The 10 litre pesticide tank of a drone needs a cap that a gloved hand can open. Datum is the top of the neck.

The neck is 87 mm across at the top and widens downward by 1.5 degrees a side. It is rotationally moulded with the tank, so its sizes may stray by 1%. Its right-hand thread has a pitch of 6 mm and ridges 1.2 mm high, with 45 degree flanks and 1 mm crests. It runs two turns, from 15.5 to 3.5 mm below the top. A strainer's flange, 76 mm across and 1.5 mm high, lies on the neck. Round it goes a flat gasket, 90 x 77 x 2 mm, to be squeezed by 0.3 mm; it should stay in the cap.

A rubber tether's ring lies 22 mm below the top. Its other end, a 29 mm disc, is held on the cap's centre by an 8 mm push-in breather. 2,000 a year; our moulders have no unscrewing cores.

Without an unscrewing core, the thread has to strip off the mould. Polypropylene is soft enough for that while warm, and it stands the chemicals. So the thread is only 1.7 mm high, with 45 degree flanks and one and a half turns. The cap stretches by 4% as it strips.

A neck that is 1% large is 0.45 mm bigger a side, and a cap with only 0.15 mm of play to the neck's crests would jam on it by 0.3 mm. So the play is 0.6 mm. The neck's 1.2 mm ridges would then overlap the cap's by 0.6 mm, and by only 0.15 mm on the smallest neck. The tank's designer is therefore asked to raise them to 1.7 mm before the moulds are cut, and the cap is drawn to suit. The ridges then overlap by 1.1 mm, or 0.65 mm on the smallest neck.

The thread sits on an inner skirt that follows the neck's taper. Round it stands a separate grip of 118 mm with ten scallops, 2.6 mm deep, which gives a wet glove both lever and hold. Two thin walls of about 2 mm also cool more evenly than one thick one.

For the first 2 mm below the floor the skirt is 89.6 mm inside, so the 90 mm gasket stays behind the thread; with the thread's play it would be 91.5 mm, and the gasket loose. The wall is 3.6 mm thick there, which may leave a faint sink mark on top. Squeezed to 1.7 mm, it leaves 0.2 mm above the strainer. The rim ends 18 mm below the neck's top, clear of the tether. A raised centre with an 8.08 mm hole takes disc and breather. Three low pads lie round it.

The part in build123d (millimetres):

```python
"""Filler cap. From the face that presses the gasket: a threaded skirt inside the grip, and three raised pads."""

from math import cos, radians, sin, tan
from build123d import *

DRAFT = 1
NECK_D = 87
NECK_DRAFT = 1.5
# the filler thread, 90 x 6: its play takes a neck 1% large, and the neck's ridges are as asked of the tank's designer
FILLER_PITCH, FILLER_START, FILLER_TIP, FILLER_PLAY, NECK_RIDGE, CAP_RIDGE = 6, -15.5, 1, 0.6, 1.7, 1.7
CAP_D = 118
CAP_H = 22
CAP_WALL = 2.2
CAP_PAD = 1.6
CAP_LOBES = 10
CAP_GASKET = 2
GASKET_BORE = 89.6  # the skirt's inside round the gasket, a tight fit
GASKET_SQUEEZE = 0.3
CAP_SEAT = CAP_GASKET - GASKET_SQUEEZE
VENT_D = 8


def turned(x, y, angle):
    return x * cos(radians(angle)) - y * sin(radians(angle)), x * sin(radians(angle)) + y * cos(radians(angle))


UP = (0, 0, 1)


def spun(outline, axis=Axis.Z):
    """An outline of (radius, length) revolved about Z or X."""
    with BuildPart() as part:
        with BuildSketch(Plane.XZ):
            with BuildLine():
                Polyline([p if axis == Axis.Z else p[::-1] for p in outline], close=True)
            make_face()
        revolve(axis=axis)
    return part.part


def shape(corners, radius=0):
    """A polygon with rounded corners."""
    with BuildSketch() as sketch:
        with BuildLine():
            Polyline(corners, close=True)
        make_face()
        if radius:
            fillet(sketch.vertices(), radius)
    face = sketch.face()
    return face if face.normal_at().Z > 0 else -face


def post(d, z0, z1, draft=DRAFT):
    """A round boss or pin, d across at z0, that narrows toward z1."""
    return spun([(0, z0), (d / 2, z0), (d / 2 - abs(z1 - z0) * tan(radians(draft)), z1), (0, z1)])


def neck_radius(z):
    """At a height from the top of the neck."""
    return NECK_D / 2 - z * tan(radians(NECK_DRAFT))


def filler_ridge(root, height, drop, halves):
    """Half turns of the filler thread, right hand with flanks at 45 degrees, on a wall that stands off the neck's by root."""
    turns, sunk = [], 0.3 if height > 0 else -0.3
    for k in halves:
        z, foot = FILLER_START - drop + k * FILLER_PITCH / 2, FILLER_TIP / 2 + abs(height + sunk)
        corners = ((-sunk, -foot), (height, -FILLER_TIP / 2), (height, FILLER_TIP / 2), (-sunk, foot))
        with BuildPart() as turn:
            path = Edge.make_helix(FILLER_PITCH, FILLER_PITCH / 2, neck_radius(z) + root, angle=-NECK_DRAFT)
            sweep(Plane.XZ * shape([(neck_radius(z + dz) + root + dr, dz) for dr, dz in corners]), path, is_frenet=True)
        turns.append(Pos(Z=z) * Rot(Z=180 * k) * turn.part)
    return turns


CAP_RIM = CAP_WALL - CAP_H


def cap_grip(wall=0.0):
    """The scalloped outside of the cap; with wall, the room in it."""
    with BuildPart() as grip:
        add(post(CAP_D - 2 * wall, CAP_RIM, 0 if wall else CAP_WALL, 1.5))
        if not wall:
            fillet(grip.faces().sort_by(Axis.Z)[-1].edges(), 2)
        with PolarLocations(CAP_D / 2 + 20, CAP_LOBES):
            add(post(2 * (23.2 + wall), CAP_WALL + 1, CAP_RIM - 1, 1.5), mode=Mode.SUBTRACT)
    return grip.part


off = NECK_RIDGE + FILLER_PLAY
throat, mouth = (neck_radius(z + CAP_SEAT) + off for z in (-CAP_GASKET, CAP_RIM))
with BuildSketch() as fan:
    Circle(50)
    Circle(19, mode=Mode.SUBTRACT)
    add(shape([(10, 0), turned(70, 0, -52), (80, 0), turned(70, 0, 52)]), mode=Mode.INTERSECT)
    fillet(fan.vertices(), 4.5)
with BuildPart() as pads:
    extrude(Pos(Z=CAP_WALL) * fan.face(), CAP_PAD, dir=UP)
    chamfer(pads.faces().sort_by(Axis.Z)[-1].edges(), CAP_PAD - 0.1)
with BuildPart() as cap:
    add(cap_grip())
    add(cap_grip(2.2), mode=Mode.SUBTRACT)
    add(spun([(GASKET_BORE / 2, 0), (GASKET_BORE / 2 + 0.05, -CAP_GASKET), (throat, -CAP_GASKET), (mouth, CAP_RIM), (mouth + 1.8, CAP_RIM), (mouth + 2.1, 0)]))
    add([Pos(Z=-CAP_SEAT) * turn for turn in filler_ridge(off, -CAP_RIDGE, FILLER_TIP + CAP_RIDGE, range(1, 4))])
    with PolarLocations(0, 3):
        add(pads.part)
    add(post(32, CAP_WALL, CAP_WALL + CAP_PAD, 45))
    add(post(VENT_D + 0.08, CAP_WALL + CAP_PAD, 0), mode=Mode.SUBTRACT)

result = cap.part
```
